Design a micro servo's middle case, 200,000 a year, for damp air; it carries motor, sensor and gears. Origin 0.15 below the base's centre, z up, mm. Covers 28×13.2 meet it at z 6.3 and 19.3; 1.4 screws at x ±12.35, y ±5. Motor, x −6.2: 12 round, flats at y ±5, face z 17.2, boss 4×0.6, 3.2 pinion to z 19. Sensor, x 7: 9 square, face z 15.2, bush 3.2×1.2; its 2.7 coupler reaches z 20. Board top: z 9.4. Pin 1.185, x −0.2, from z 17.7: gears 9.9 across from z 18.2 (cupped 3.1×1.9 underneath), 10.8 from z 22.2. Pin 0.985, x −6.65, from z 19.7: gear 10.8 from z 21.25. Output, x 7: 2.97 journal, z 20.3–22.3, 52 N; 3.2 neck from there up to the wheel, at z 23.9; 1.5 lug at radius 3.7, down to z 22.4, stopped ±90° from +x, 92 N.

Nearly everything hangs on one deck, so I mould deck and walls together in PA6-GF30, stiff enough to hold the gear centres. The deck is 1 mm thick, with its underside on the motor's face, and thins to 0.8 mm under the first wheel.

The long pin needs more grip than the deck is thick. A 2.8 mm boss rises inside the gear's cup and holds it over 2.35 mm. The short pin stands over the motor pinion, so a hood covers that pinion and grips the pin 1.5 mm deep. Both seats are 0.012 mm tight and have no draft.

The journal's bore is reamed to 3 mm; 52 N on 2.97 × 1.3 mm is 13 MPa. Part of its boss rises to z 23.8 and catches the wheel if the shaft is pushed.

Two blocks stop the lug, each with a buttress that passes beneath it. The pocket's flats take the motor's torque, and four ribs squeeze the sensor by 0.03 mm a side against turning.

The model, in FreeCAD:

```python
"""Middle case, as finished. With stock above 0 it is as moulded, with that much left a side for reaming the journal's bore."""

import FreeCAD as App
import Part
from FreeCAD import Vector
from math import radians, tan

LENGTH, WIDTH = 28, 13.2
LOWER_SEAM, UPPER_SEAM = 6.3, 19.3
CORNER_R = 0.7
DRAFT = 0.5
WALL = 1
SLIP = 0.05  # play a side at moulded lips and pockets
FLOAT = 0.2  # end play of what the case shuts in, so that its seams close first
LEAD_IN = 0.3
OUTPUT_X = 7
SCREW_X, SCREW_Y, BOSS_R = 12.35, 5, 1.5
SCREW_CLEAR = 1.5
LIP_H = 0.8
LIP_T = 0.9
LIP_DRAFT = 3
THIN_WALL = 0.8  # the deck under the first wheel
DECK_UNDER, DECK_Z = 17.2, 18.2
GATE_D, GATE_X, GATE_Y = 0.8, 5.3, 3.3  # pip of the gate on one stop, under the output wheel's groove
HOOD_R, HOOD_ROOM_Z, HOOD_Z = 3.1, 19.2, 20.6
PIN_BOSS_R, OUTPUT_BOSS_R, OUTPUT_BOSS_Z = 1.5, 2.5, 22
RIB_T, KEY_RIB_PITCH = 1, 4
STOP_X, STOP_Y, STOP_W, STOP_Z = 3, 2.8, 2.5, 23.6
BUTTRESS_L, BUTTRESS_T = 4, 1.2

MODULE = 0.3
SHIFT = 0.5  # of the pinions' profiles; the wheels have it negative


def wheel_tip_d(teeth):
    return MODULE * (teeth + 2 - 2 * SHIFT)


def centres(pinion, wheel):
    return MODULE * (pinion + wheel) / 2


# Numbers of teeth
MOTOR_PINION, WHEEL_1 = 8, 32
PINION_1, WHEEL_2 = 8, 35
WHEEL_3 = 35
PINION_3, OUTPUT_WHEEL = 12, 36
END_PLAY = 0.1
GEAR_ROOM = 0.15
MIDDLE_X = OUTPUT_X - centres(PINION_3, OUTPUT_WHEEL)
SHORT_X = MIDDLE_X - centres(PINION_1, WHEEL_2)
MOTOR_X = MIDDLE_X - centres(MOTOR_PINION, WHEEL_1)
CUP_D = 3.1
CUP_H = 1.9
GEAR_1_Z = 18.2
GEAR_2_Z = 21.25
OUTPUT_WHEEL_Z = 23.9
PIN_GRIP = 0.012
PUSH = 0.03
EDGE = 0.1  # small chamfers and margins
MIDDLE_PIN_D = 1.2
MIDDLE_PIN_Z = 17.7
SHORT_PIN_D = 1
SHORT_PIN_Z = 19.7
PIN_PLAY = 0.015  # the pins are ground so much under the gears' reamed bores; gears and pins run greased
MIDDLE_FOOT_Z = GEAR_1_Z + CUP_H - END_PLAY / 2
SHORT_FOOT_Z = GEAR_2_Z - END_PLAY / 2
JOURNAL_BORE = 3
JOURNAL_Z = 20.3
NECK_D = 3.2
THRUST_Z = OUTPUT_WHEEL_Z - END_PLAY  # a push on the shaft sets the wheel on this face of the deck's boss
LUG_D = 1.5
LUG_R = 3.7
MOTOR_D = 12
MOTOR_FLATS = 10
MOTOR_BOSS_D = 4
POT_W = 9
POT_BUSH_D = 3.2
POT_BUSH_H = 1.2
POT_Z = 15.2
COUPLER_D = 2.7
COUPLER_ROOM = 0.2
BOARD_Z = 8.6
BOARD_T = 0.8
BOARD_START = -0.9

ORIGIN = Vector(0, 0, 0)
UP = Vector(0, 0, 1)


def under(shape, place):
    """The shape turned to look down from that place."""
    return shape.rotated(ORIGIN, Vector(0, 1, 0), 180).translated(place)


def lean(height, angle=DRAFT):
    """What a drafted wall moves over that height."""
    return height * tan(radians(angle))


def four_places(x, y, z=0):
    """The corners of a rectangle about the middle, counterclockwise."""
    return [Vector(x, y, z), Vector(-x, y, z), Vector(-x, -y, z), Vector(x, -y, z)]


def drafted_box(length, width, height, angle=DRAFT):
    """A box on z = 0 whose sides lean inward by the angle."""
    x, y, inset = length / 2, width / 2, lean(height, angle)
    wedge = Part.makeWedge(-x, 0, -y, inset - y, inset - x, x, height, y, y - inset, x - inset)
    return wedge.rotated(ORIGIN, Vector(1, 0, 0), 90)


def drafted_plate(length, width, corner_r, height, angle=DRAFT):
    """A drafted box with rounded corners."""
    plate = drafted_box(length, width, height, angle)
    corner = Part.makeBox(2 * corner_r, 2 * corner_r, height)
    quarter = Part.makeCone(corner_r, corner_r - lean(height, angle), height, ORIGIN, UP, 90)
    for i, place in enumerate(four_places(length / 2 - corner_r, width / 2 - corner_r)):
        plate = plate.cut(corner.rotated(ORIGIN, UP, 90 * i).translated(place))
        plate = plate.fuse(quarter.rotated(ORIGIN, UP, 90 * i).translated(place))
    return plate.removeSplitter()


def drafted_room(wall, boss_r, height, angle=DRAFT):
    """The inside of the case, between its walls and corner bosses."""
    room = drafted_box(LENGTH - 2 * wall, WIDTH - 2 * wall, height, angle)
    # The four corners, each rounded about its screw
    block = drafted_plate(4 * boss_r, 4 * boss_r, boss_r, height, -angle)
    return room.cut([block.translated(place) for place in four_places(SCREW_X + boss_r, SCREW_Y + boss_r)])


def motor_room(play, height, angle=DRAFT):
    r = MOTOR_D / 2 + play
    # The cone's seam is turned to a flat, which cuts it off
    can = Part.makeCone(r, r - lean(height, angle), height).rotated(ORIGIN, UP, 90)
    return can.common(drafted_box(2 * MOTOR_D, MOTOR_FLATS + 2 * play, height, angle))


def drafted_pin(d, height):
    """A boss, or the room of a hole, that narrows from z = 0."""
    return Part.makeCone(d / 2, d / 2 - lean(height), height)


def seat(d, depth, lead_in=LEAD_IN):
    """The room of a seat that grips: no draft, and a lead-in at z = 0."""
    mouth = Part.makeCone(d / 2 + lead_in, d / 2, lead_in)
    return mouth.fuse(Part.makeCylinder(d / 2, depth - lead_in, Vector(0, 0, lead_in)))


def screw_passage():
    """Half of a screw's passage, from a seam to the middle of the case."""
    height = (UPPER_SEAM - LOWER_SEAM) / 2
    return drafted_pin(SCREW_CLEAR + 2 * lean(height), height)


def first_wheel_well():
    """The way in for the first gear; it thins the deck and cuts the hood open toward the motor pinion."""
    floor = DECK_UNDER + THIN_WALL
    height = THRUST_Z - floor
    foot = wheel_tip_d(WHEEL_1) / 2 + GEAR_ROOM
    return Part.makeCone(foot, foot + 2 * lean(height), height, Vector(MIDDLE_X, 0, floor))


def end_stops():
    """Two blocks that the stop lug meets 90 degrees from neutral, each on a buttress that runs under the lug's way."""
    height = STOP_Z - DECK_Z
    face_x = OUTPUT_X - LUG_D / 2 + lean(height)
    block = drafted_box(face_x - STOP_X, STOP_W, height)
    wheel_r = wheel_tip_d(WHEEL_3) / 2 + GEAR_ROOM
    wheel_room = Part.makeCone(wheel_r, wheel_r + lean(height), height, Vector(MIDDLE_X, 0, DECK_Z))

    brace_h = OUTPUT_BOSS_Z - DECK_Z
    brace_x = face_x - RIB_T
    rib = drafted_box(RIB_T + LEAD_IN, 2 * LUG_R, brace_h)
    rib = rib.translated(Vector(brace_x + (RIB_T + LEAD_IN) / 2, 0, DECK_Z))
    buttress = drafted_box(RIB_T + BUTTRESS_L, BUTTRESS_T, brace_h)

    parts = []
    for side in (-1, 1):
        place = Vector((STOP_X + face_x) / 2, side * (STOP_Y + STOP_W / 2), DECK_Z)
        parts.append(block.translated(place).cut(wheel_room))
        parts.append(buttress.translated(Vector(brace_x + (RIB_T + BUTTRESS_L) / 2, side * LUG_R, DECK_Z)))
    return rib.multiFuse(parts).removeSplitter()


def middle_skin(stock=0):
    """The middle case before it is hollowed from below: walls, lip and gear deck."""
    skin = drafted_plate(LENGTH, WIDTH, CORNER_R, UPPER_SEAM - LOWER_SEAM).translated(Vector(0, 0, LOWER_SEAM))

    # Lip that locates the top cover, round the sunk deck
    lip = drafted_room(WALL + SLIP, BOSS_R + SLIP, LIP_H, LIP_DRAFT)
    skin = skin.fuse(lip.translated(Vector(0, 0, UPPER_SEAM))).removeSplitter()
    well = drafted_room(WALL + LIP_T, BOSS_R + LIP_T, UPPER_SEAM + LIP_H - DECK_Z)
    skin = skin.cut(under(well, Vector(0, 0, UPPER_SEAM + LIP_H)))
    gap = wheel_tip_d(WHEEL_1) / 2
    skin = skin.cut(Part.makeBox(gap, WIDTH, LIP_H, Vector(MIDDLE_X - gap / 2, -WIDTH / 2, UPPER_SEAM)))

    # Hood over the motor pinion, which carries the short pin
    hood = drafted_pin(2 * HOOD_R, HOOD_Z - DECK_Z).translated(Vector(MOTOR_X, 0, DECK_Z))
    skin = skin.fuse(hood).removeSplitter()
    pin_boss = drafted_pin(2 * PIN_BOSS_R + EDGE, SHORT_FOOT_Z - HOOD_Z).translated(Vector(SHORT_X, 0, HOOD_Z))
    skin = skin.fuse(pin_boss).removeSplitter()

    # Plain bearing of the output shaft, tied by a rib to the two stops; beside the third wheel it rises to the thrust face
    # Its seam is turned to the side that the first wheel's well cuts off
    bearing = drafted_pin(2 * OUTPUT_BOSS_R, THRUST_Z - DECK_Z).rotated(ORIGIN, UP, 180)
    skin = skin.fuse(bearing.translated(Vector(OUTPUT_X, 0, DECK_Z))).removeSplitter()
    way = drafted_box(OUTPUT_BOSS_R, 3 * OUTPUT_BOSS_R, THRUST_Z - OUTPUT_BOSS_Z)
    skin = skin.cut(under(way, Vector(OUTPUT_X - LUG_D / 2 - OUTPUT_BOSS_R / 2, 0, THRUST_Z)))
    neck_room = drafted_pin(NECK_D + 2 * GEAR_ROOM, THRUST_Z - OUTPUT_BOSS_Z)
    skin = skin.cut(under(neck_room, Vector(OUTPUT_X, 0, THRUST_Z)))
    skin = skin.fuse(end_stops()).removeSplitter()
    gate = drafted_pin(GATE_D, THRUST_Z - STOP_Z).translated(Vector(GATE_X, GATE_Y, STOP_Z))
    skin = skin.fuse(gate).removeSplitter()
    skin = skin.cut(first_wheel_well())
    cup_pin = drafted_pin(CUP_D - 2 * GEAR_ROOM, MIDDLE_FOOT_Z - DECK_UNDER)
    skin = skin.fuse(cup_pin.translated(Vector(MIDDLE_X, 0, DECK_UNDER))).removeSplitter()

    # Blind press seats of the two pins, and the bore of the output's journal
    for x, d, top, floor in ((MIDDLE_X, MIDDLE_PIN_D - PIN_PLAY - PIN_GRIP, MIDDLE_FOOT_Z, MIDDLE_PIN_Z),
                             (SHORT_X, SHORT_PIN_D - PIN_PLAY - PIN_GRIP, SHORT_FOOT_Z, SHORT_PIN_Z),
                             (OUTPUT_X, JOURNAL_BORE - 2 * stock, OUTPUT_BOSS_Z, JOURNAL_Z - FLOAT)):
        skin = skin.cut(under(seat(d, top - floor, EDGE), Vector(x, 0, top)))

    # Upper halves of the screw passages
    for place in four_places(SCREW_X, SCREW_Y, UPPER_SEAM):
        skin = skin.cut(under(screw_passage(), place))
    return skin.removeSplitter()


stock = 0

ledge = BOARD_Z + BOARD_T
inset, depth = lean(ledge - LOWER_SEAM), DECK_UNDER - ledge
case = middle_skin(stock)

# Room below the board
case = case.cut(drafted_room(WALL, BOSS_R, ledge - LOWER_SEAM).translated(Vector(0, 0, LOWER_SEAM)))

# Motor pocket with its lead-in
case = case.cut(motor_room(SLIP + lean(depth), depth).translated(Vector(MOTOR_X, 0, ledge)))
case = case.cut(motor_room(LEAD_IN, 2 * LEAD_IN, 30).translated(Vector(MOTOR_X, 0, ledge)))

# Bay of the potentiometer, with four ribs that grip it against turning and back the board
bay = drafted_room(WALL + inset, BOSS_R + inset, depth)
bay = bay.common(drafted_box(2 * LENGTH, WIDTH, depth).translated(Vector(BOARD_START + LENGTH, 0, 0)))
motor_wall = Part.makeCone(MOTOR_D / 2 + WALL, MOTOR_D / 2 + WALL + lean(depth), depth)
bay = bay.cut(motor_wall.rotated(ORIGIN, UP, 180).translated(Vector(MOTOR_X, 0, 0)))
key_rib = drafted_box(RIB_T, WIDTH - POT_W + 2 * (PUSH - lean(POT_Z - ledge)), depth, -DRAFT)
for place in four_places(KEY_RIB_PITCH / 2, WIDTH / 2):
    bay = bay.cut(key_rib.translated(place + Vector(OUTPUT_X, 0, 0)))
case = case.cut(bay.translated(Vector(0, 0, ledge))).removeSplitter()

# Seat of the motor's boss
motor_seat = seat(MOTOR_BOSS_D - PUSH, HOOD_ROOM_Z - DECK_UNDER, EDGE)
case = case.cut(motor_seat.translated(Vector(MOTOR_X, 0, DECK_UNDER)))

# A sleeve under the deck seats the potentiometer's bush and houses the coupler
sleeve = drafted_pin(POT_BUSH_D + 2 * (WALL + EDGE), DECK_UNDER - POT_Z)
case = case.fuse(under(sleeve, Vector(OUTPUT_X, 0, DECK_UNDER))).removeSplitter()
case = case.cut(seat(POT_BUSH_D + 2 * SLIP, POT_BUSH_H + EDGE).translated(Vector(OUTPUT_X, 0, POT_Z)))
height = JOURNAL_Z - FLOAT - POT_Z
coupler_room = drafted_pin(COUPLER_D + 2 * (COUPLER_ROOM + lean(height)), height)
case = case.cut(coupler_room.translated(Vector(OUTPUT_X, 0, POT_Z)))

# Lower halves of the screw passages
for place in four_places(SCREW_X, SCREW_Y, LOWER_SEAM):
    case = case.cut(screw_passage().translated(place))

result = case.removeSplitter()
Part.show(result)
```
